- Closes the underside of a turning wheel turret on a floor robot and keeps hair out of its gears.
- Datum: turret axis on the floor, axle along x, mm.
- Turret: a cup 70 outside and 67 inside, open downward, rim at height 6.5. Its two screw bosses end at height 19, at (0, ±22), for 2.6 x 8 screws.
- Axle 3 across at height 15, with a crown gear 16.2 across to one side of the middle: toothed disc from x = 5.15 to 8.35, hub 6 across from x = 3.35 to 10.45.
- Two bushes on the axle: flanges 9.5 across from x = ±10.5 to ±12, then square bodies 6 x 6 out to ±14.5. The cup holds their upper halves.
- Wheels 30 across and 8 wide at x = ±20.
- The robot's weight pushes the axle up, away from this piece. It holds the axle when the robot is lifted.
- 200,000 a year.

Since the weight goes up into the cup, the cover only has to locate, retain and seal. A 1.5 mm ABS plate does that, with its underside 5 mm above the floor.

Walls 1.8 mm thick rise from it to the axle's height and box in the crown gear. Their top edges carry half of each square bush seat. Because the seats are open halves, the mould needs no side core. Two ribs inside hold the bush flanges against the walls, so the bushes cannot drift inward.

The wheel windows are 9.6 x 27 mm. That leaves 0.8 mm beside each wheel and about 1 mm fore and aft, a narrow path for hair.

The screw bosses sit high, so hollow towers reach up to them. Each 8 mm screw passes 1.5 mm of seat and bites 6.5 mm, with its head well off the floor. A spigot 1.5 mm high centres the cover in the cup, and the outer edge is bevelled by 0.8 mm.

The model, in FreeCAD:

```python
"""Turret cover."""

import FreeCAD as App
import Part
from FreeCAD import Vector
from math import radians, tan

WALL = 1.8  # round the crown gear
THIN = 1.5  # inner housings
DRAFT = 1
RIB_DRAFT = 0.6
PLAY = 0.2  # between mouldings, and in running fits on the diameter
CLEAR = 2.9
HEAD_ROOM = 6.2
TURRET_D = 70
TURRET_Z = 5
TURRET_SCREW_Y, TURRET_SCREW_Z = 22, 19
CHAMBER = (27.7, 22, 3)  # walls round the crown gear; they carry the axle's bushes
BUSH_X = 12
BUSH_BODY = (6, 6, 0.8)
BUSH_FLANGE_D = 9.5
WHEEL_D = 30
WHEEL_W = 8
TRACK = 40
AXLE_Z = WHEEL_D / 2


def lean(height, draft=DRAFT):
    return height * tan(radians(draft))


def rounded(size, place, z, grow=0):
    """Rectangle (width, depth, corner radius) at height z, grown all round."""
    x, y = size[0] / 2 + grow, size[1] / 2 + grow
    r = size[2] + grow
    cx, cy = place
    up = Vector(0, 0, 1)

    def line(x0, y0, x1, y1):
        return Part.makeLine(Vector(cx + x0, cy + y0, z), Vector(cx + x1, cy + y1, z))

    def corner(x0, y0, start):
        return Part.makeCircle(r, Vector(cx + x0, cy + y0, z), up, start, start + 90)

    return Part.Wire([
        line(x, -y + r, x, y - r),
        corner(x - r, y - r, 0),
        line(x - r, y, -x + r, y),
        corner(-x + r, y - r, 90),
        line(-x, y - r, -x, -y + r),
        corner(-x + r, -y + r, 180),
        line(-x + r, -y, x - r, -y),
        corner(x - r, -y + r, 270),
    ])


def drafted(size, z0, z1, *places, grow=0, draft=RIB_DRAFT):
    """Rounded blocks from z0 to z1; they narrow on the way by the draft."""
    shrink = lean(abs(z1 - z0), draft)
    return [
        Part.makeLoft([rounded(size, p, z0, grow), rounded(size, p, z1, grow - shrink)], True, True)
        for p in places or [(0, 0)]
    ]


def discs(d, z0, z1, *places, draft=RIB_DRAFT):
    """Round bosses from z0 to z1; they narrow on the way by the draft."""
    height = abs(z1 - z0)
    direction = Vector(0, 0, 1 if z1 > z0 else -1)
    return [
        Part.makeCone(d / 2, d / 2 - lean(height, draft), height, Vector(x, y, z0), direction)
        for x, y in places or [(0, 0)]
    ]


def bore(body, d, z0, z1, *places, lead_in):
    """Pin holes from z0 down to z1, chamfered at z0."""
    for x, y in places:
        body = body.cut(Part.makeCylinder(d / 2, z0 - z1, Vector(x, y, z1)))
        body = body.cut(Part.makeCone(d / 2, d / 2 + lead_in, lead_in, Vector(x, y, z0 - lead_in)))
    return body


def bush_notch(grow, length):
    """Lower half of a square seat along the axle."""
    half = BUSH_BODY[0] / 2 + grow
    return drafted((length, 2 * half + 0.06, 0.3), AXLE_Z, AXLE_Z - half)


def chamber(z0):
    """Half of the walls round the crown gear, from z0 to the axle, with its seats for the bushes."""
    walls = drafted(CHAMBER, z0, AXLE_Z, grow=lean(abs(z0 - AXLE_Z), RIB_DRAFT))[0]
    walls = walls.cut(drafted(CHAMBER, AXLE_Z, z0, grow=-WALL))
    return walls.cut(bush_notch(0.02, TRACK))


TURRET_SCREWS = [(0, TURRET_SCREW_Y), (0, -TURRET_SCREW_Y)]

rim = TURRET_Z + THIN
cover = Part.makeCone(TURRET_D / 2 - 0.8, TURRET_D / 2, 0.8, Vector(0, 0, TURRET_Z))
cover = cover.fuse(Part.makeCylinder(TURRET_D / 2, THIN - 0.8, Vector(0, 0, TURRET_Z + 0.8)))
cover = cover.fuse(discs(TURRET_D - 2 * THIN - PLAY, rim, rim + 1.5, draft=5))  # spigot
cover = cover.cut(discs(TURRET_D - 2 * THIN - 2.6, rim + 1.5, rim))
cover = cover.fuse(chamber(rim)).removeSplitter()
# two ribs keep the bushes' flanges against the walls
ribs = drafted((1.3, BUSH_FLANGE_D + 3, 0.3), rim, AXLE_Z, *[(s * (BUSH_X - THIN - 0.7), 0) for s in (-1, 1)])
cover = cover.fuse(ribs)
cover = cover.cut(bush_notch(0.5, 2 * BUSH_X - THIN))
cover = cover.fuse(discs(HEAD_ROOM + 2.8, rim, TURRET_SCREW_Z, *TURRET_SCREWS)).removeSplitter()
cover = cover.cut(discs(HEAD_ROOM, TURRET_Z, TURRET_SCREW_Z - THIN, *TURRET_SCREWS))
cover = bore(cover, CLEAR, TURRET_SCREW_Z, TURRET_SCREW_Z - THIN, *TURRET_SCREWS, lead_in=0.1)
cover = cover.cut(
    drafted((WHEEL_W + 1.6, WHEEL_D - 3, 1), rim, TURRET_Z, (TRACK / 2, 0), (-TRACK / 2, 0), draft=DRAFT)
)

result = cover.removeSplitter()
Part.show(result)
```
